In a subsea drill's feed, a chain turns this part, and a slip clutch passes the torque on to the lead screw inside it.

Datum: the inner end face; distances run outward along the screw.
- It turns freely on the screw's 20 mm journal.
- The end face runs on a bronze washer, 25.2 × 33 mm.
- Chain: ISO 606 06B-1, 15 teeth, centred at 5.5 mm, in a case with 30 mm of radius.
- A rotary seal for a 30 mm shaft bears between 15.7 and 22.7 mm.
- The clutch plate has a 26.1 mm square hole and sits from 25 to 35 mm. Springs press it inward with 3.7 kN. End before 37 mm.
- Torque 35 N m, up to 19 rpm.
- The sea, at 9 bar, must not creep in along the journal.
- 24 a year.

Teeth, seal track and clutch drive must share one axis, so I make them in one piece. It is turned from 420 stainless, which can be hardened for the seal's lip but can pit in seawater, so it needs rinsing and grease.

Bore and seal track are cut in one chucking, and the 30 mm track is hardened and ground. The bore is 20.06 mm, free on the journal. A groove in it, at 12 mm, holds an O-ring that stops water on its way along the screw. The wall over the groove is 3.4 mm, and 35 N m puts about 10 MPa of shear there.

The last 7 mm are milled to a 26 mm square for the clutch plate. The corners stay round at 30 mm, so the seal slides on over them. Four small steps are left behind the flats, 81 mm² in all, and carry the springs' 3.7 kN at 46 MPa. The hub behind the teeth is 34 mm, to cover the washer.

CAD program (CadQuery, mm):

```python
"""Clutch sprocket."""

import math
import cadquery as cq

LEAD_IN = 0.8


def polar(angle, u, v=0):
    """The point u out along that angle and v to the left of it."""
    c, s = math.cos(math.radians(angle)), math.sin(math.radians(angle))
    return (u * c - v * s, u * s + v * c)


CHAIN_PITCH = 9.525
TEETH = 15
ROLLER = 6.35
TOOTH_W = 5.3
SPROCKET_D = 49.7
PITCH_R = CHAIN_PITCH / 2 / math.sin(math.pi / TEETH)
SCREW_SEAL = 30
JOURNAL = 20
HUB_D = 33
CHAIN_Z, SLEEVE_L, SQUARE, SQUARE_L = 5.5, 25, 26, 7


def half_section():
    """The half section of the turned piece, with each outside corner chamfered."""
    hub, tip, sleeve, bore = (HUB_D + 1) / 2, SPROCKET_D / 2, SCREW_SEAL / 2, (JOURNAL + 0.06) / 2
    low, high = CHAIN_Z - TOOTH_W / 2, CHAIN_Z + TOOTH_W / 2
    outer = [
        (hub - LEAD_IN, 0),
        (hub, LEAD_IN),
        (hub, low),
        (tip - LEAD_IN, low),
        (tip, low + LEAD_IN),
        (tip, high - LEAD_IN),
        (tip - LEAD_IN, high),
        (sleeve, high),
        (sleeve, SPROCKET_L - LEAD_IN),
        (sleeve - LEAD_IN, SPROCKET_L),
    ]
    inner = [
        (bore + LEAD_IN, SPROCKET_L),
        (bore, SPROCKET_L - LEAD_IN),
        (bore, LEAD_IN),
        (bore + LEAD_IN, 0),
    ]
    return cq.Workplane("XZ").polyline(outer + inner).close()


def tooth_gap(z):
    """One gap between teeth, on +x: the roller's seat and its flanks, open past the tips."""
    seat, reach = ROLLER / 2 + 0.1, 4
    x, y = polar(118, seat)
    flare = reach * math.tan(math.radians(28))
    return (
        cq.Workplane("XY", origin=(PITCH_R, 0, z))
        .moveTo(x, -y)
        .lineTo(x + reach, -y - flare)
        .lineTo(x + reach, y + flare)
        .lineTo(x, y)
        .threePointArc((-seat, 0), (x, -y))
        .close()
        .extrude(TOOTH_W)
    )


SPROCKET_L = SLEEVE_L + SQUARE_L
SPROCKET_RING = (JOURNAL + 3.2, 12, 2.7)  # keeps the sea from creeping along the screw into the case

sprocket = half_section().revolve(360, (0, 0, 0), (0, 1, 0))

ring_d, ring_z, ring_w = SPROCKET_RING
sprocket = sprocket.cut(cq.Workplane("XY", origin=(0, 0, ring_z)).circle(ring_d / 2).extrude(ring_w))

gap = tooth_gap(CHAIN_Z - TOOTH_W / 2)
for i in range(TEETH):
    sprocket = sprocket.cut(gap.rotate((0, 0, 0), (0, 0, 1), 90 - 180 / TEETH + i * 360 / TEETH))

sprocket = sprocket.cut(
    cq.Workplane("XY", origin=(0, 0, SLEEVE_L)).circle(SCREW_SEAL).rect(SQUARE, SQUARE).extrude(SQUARE_L)
)

result = sprocket
```
